One hand, left or right, must be able to lift a 599 mm wide cabinet door by a handle near its lower edge, with a pull of up to 30 N. The handle sits on the front of the door's 2.3 mm sheet, centred 145 mm above the bench, where the sheet has holes for two M5 × 10 screws from behind, 172 mm to either side of the middle. It may not stand out further than the stop button below, 30 mm in front of the door, and the door's weight hangs on friction hinges, so it should be light. It is wiped with 70% ethanol; production is 300 a year.

A wide grip lets either hand take hold anywhere, so the handle is a bar with a 324 mm opening behind it. The opening is 18 mm deep for the fingers and the bar 7 mm thick, 25 mm in all, which stays behind the stop button's front.

With 30 N at the middle the bar bends by at most 30 × 324 / 4 = 2,430 N mm. Its section of 20 × 7 mm with chamfered edges has 158 mm³, so the stress is 15 MPa, far below what aluminium 6061 bears. The handle weighs about 0.17 kg.

The whole outline is milled from 20 mm plate in one direction, and the two threaded holes need a second set-up. The opening's inner corners have a 6 mm radius, which an ordinary cutter leaves and a cloth can reach.

The fingers pull on the edges round the handle's top and underside with up to 30 N, and milling alone would leave these sharp. They have a 1 mm chamfer, except where the feet meet the door; those of the underside take a third set-up.

The ends slope from 380 mm at the door to 342 mm at the front, with 5 mm corners. At the door each foot is 28 mm wide and takes 7.7 mm of M5 thread, 1.5 times the diameter.

The part in CadQuery (millimetres):

```python
"""Door handle."""

import cadquery as cq

# The piece's origin is the middle of its block's underside.
LENGTH, DEPTH, HEIGHT = 380, 25, 20
BACK = DEPTH / 2
DOOR_SKIN = 2.28
HANDLE_FRONT, HANDLE_GAP = 171, (162, 18)
GRIP_CHAMFER = 1  # on the edges that the fingers pull on
SCREW_D, SCREW_LENGTH, SCREW_SPACING = 5, 10, 344
PITCH = 0.8

outline = [
    (-LENGTH / 2, BACK),
    (-HANDLE_FRONT, BACK - DEPTH),
    (HANDLE_FRONT, BACK - DEPTH),
    (LENGTH / 2, BACK),
]
gap = (
    cq.Workplane("XY", origin=(0, BACK, 0))
    .rect(2 * HANDLE_GAP[0], 2 * HANDLE_GAP[1])
    .extrude(HEIGHT)
    .edges("|Z")
    .fillet(6)
)
handle = (
    cq.Workplane("XY")
    .polyline(outline)
    .close()
    .extrude(HEIGHT)
    .edges("|Z")
    .edges("<Y")
    .fillet(5)
    .cut(gap)
    .faces("|Z")
    .edges("not >Y")  # the feet stay square at the door
    .chamfer(GRIP_CHAMFER)
)


def drill(d, depth):
    """Holes for the handle screws, from where their heads bear on the door skin."""
    return (
        cq.Workplane("XZ", origin=(0, BACK + DOOR_SKIN, HEIGHT / 2))
        .pushPoints([(-SCREW_SPACING / 2, 0), (SCREW_SPACING / 2, 0)])
        .circle(d / 2)
        .extrude(depth)
    )


# Threads go 1.5 pitches past the screws' tips and their core holes as far again.
handle = handle.cut(drill(SCREW_D, SCREW_LENGTH + 1.5 * PITCH))
handle = handle.cut(drill(SCREW_D - PITCH, SCREW_LENGTH + 3 * PITCH))

result = handle
```
